Design the upper half-case of a quadcopter's flight controller, to shield the board from knocks.

- Datum: board centre, z = 0 on its upper face. The board is 38 x 38 and 1.6 thick, and may come out thin. Its ±y edges have four notches for the case's posts, from x = ±7.4 to ±12.1 and in to y = ±17.6.
- Soft mounts, 6 mm across, and M3 nuts, 5.5 across flats, stand at (±15.25, ±15.25). Don't touch them.
- Sockets 2.9 high open outward at x = +18.4 (y from -9.1 to 10.1) and x = -18.4 (y from -9.6 to -3.6).
- A USB socket at the +y edge and solder pads at the -y edge, both within x ±7, must stay reachable.
- The lower case meets this part beyond the board's ±y edges, at z = -0.5. M1.6 screws project 3 mm from it at (±9.9, ±20).
- Live copper: x ±13.8, y from -16 to -8.8.
- The roof is at z = 7.7. The battery strap runs under it, over x ±10, down to z = 6.1.
- 2,000 a year.

The corners belong to the mounts, so the lid is a cross, 38 by 44 mm, with arms 23.6 wide that pass the soft mounts by 0.45. It is milled from 6061-T6 and anodised, with the threads masked.

The lid bears on the board, and its outer posts stop at z = -0.3. A 0.2 gap to the lower case stays open, so the screws clamp a thin board too. The posts are tapped M1.6 for 3.6 mm, more than the screws reach.

The top is at z = 5 with a 0.8 skin, which leaves 4.2 mm inside, 1.3 over the sockets. Both x ends are open for the plugs. A 16 mm notch frees the USB socket. On the other side a window bares the solder pads, and the bar that joins the posts beyond it rises only 0.8 above the board, so an iron gets in. The walls over live copper are cut back 0.4.

CAD program (CadQuery, mm):

```python
"""FC lid. The solid's heights run from the board's upper face. The constants FC_BOARD_Z, FC_SEAM, FC_BAR_TOP, FC_TOP and FC_LID_Z
are heights in the quadcopter, where that face is at 34.8. The -y notch bares the solder pads, the +y one the USB socket."""

import cadquery as cq

EDGE = 0.4  # chamfer round the top
BOARD_T = 1.6
FC_BOARD_Z, FC_HALF, FC_ARM, FC_SIDE = 33.2, 19, 11.8, 22
FC_SEAM = 34.3
FC_BAR_TOP = 35.6
FC_TOP = 39.8
FC_SKIN = 0.8
FC_NOTCH_X, FC_NOTCH_Y, FC_POST_Y = 8, 15.5, 17.8
FC_LID_Z = FC_SEAM + 0.2  # the seam stays open, so that a thin board is clamped too
FC_RELIEF = 0.4  # both half-cases' walls on the -y side stand clear of the board's live copper
FC_SCREWS = [(x, y) for x in (-9.9, 9.9) for y in (-20, 20)]
FC_THREAD = 3.6


def block(half_x, y0, y1, z0, z1, radius):
    """A block centred on x = 0, its upright edges rounded."""
    return (
        cq.Workplane("XY", origin=(0, y0, z0))
        .box(2 * half_x, y1 - y0, z1 - z0, centered=(True, False, False))
        .edges("|Z")
        .fillet(radius)
    )


def cross(x, y, arm, radius, z0, z1):
    inner_corners = cq.selectors.BoxSelector((-arm - 0.5, -arm - 0.5, z0 - 1), (arm + 0.5, arm + 0.5, z1 + 1))
    return (
        block(x, -arm, arm, z0, z1, radius)
        .union(block(arm, -y, y, z0, z1, radius))
        .edges("|Z")
        .edges(inner_corners)
        .fillet(1.6)
    )


def fc_board_seat(z0, z1):
    """Where both shells are cut back for the board: all but the side walls and the four posts."""
    end = FC_HALF + 0.2
    return (
        cq.Workplane("XY", origin=(0, 0, z0))
        .rect(2 * (FC_HALF + 3), 2 * FC_POST_Y)
        .extrude(z1 - z0)
        .union(block(FC_NOTCH_X, -end, end, z0, z1, 0.48 * (end - FC_POST_Y)))
    )


def fc_relief():
    """Across the walls on the -y side of both half-cases, where the board has live vias and tracks."""
    return block(FC_ARM + 2, -FC_NOTCH_Y - 0.5, 3 - FC_ARM, 0, FC_RELIEF, 1.1)


def fc_lid_room(height):
    return cross(FC_HALF + 3, FC_NOTCH_Y - 1, FC_ARM - 1, 1.6, 0, height).union(
        block(5.5, FC_NOTCH_Y - 4, FC_NOTCH_Y + 4, 0, height, 1.6)
    )


def fc_notch(side, z0, z1, window=False):
    """The notch in the lid's side; the window is the part of it that lies over the board."""
    y0, y1 = sorted((side * FC_NOTCH_Y, side * (FC_HALF + 0.2 if window else FC_SIDE + 2)))
    return block(FC_NOTCH_X, y0, y1, z0, z1, 1.1)


seam, bar, top = (z - FC_BOARD_Z - BOARD_T for z in (FC_LID_Z, FC_BAR_TOP, FC_TOP))
screws = cq.Workplane("XY", origin=(0, 0, seam)).pushPoints(FC_SCREWS)

result = (
    cross(FC_HALF, FC_SIDE, FC_ARM, 1.2, seam, top)
    .faces(">Z")
    .edges()
    .chamfer(EDGE)
    .cut(fc_board_seat(seam, 0))
    .cut(fc_lid_room(top - FC_SKIN))
    .cut(fc_relief())
    .cut(fc_notch(1, -top, top))
    .cut(fc_notch(-1, -top, top, window=True))
    .cut(fc_notch(-1, bar, bar + top))
    .cut(screws.circle(0.8).extrude(FC_THREAD))
    .cut(screws.circle(0.625).extrude(FC_THREAD + 0.6))
)
```
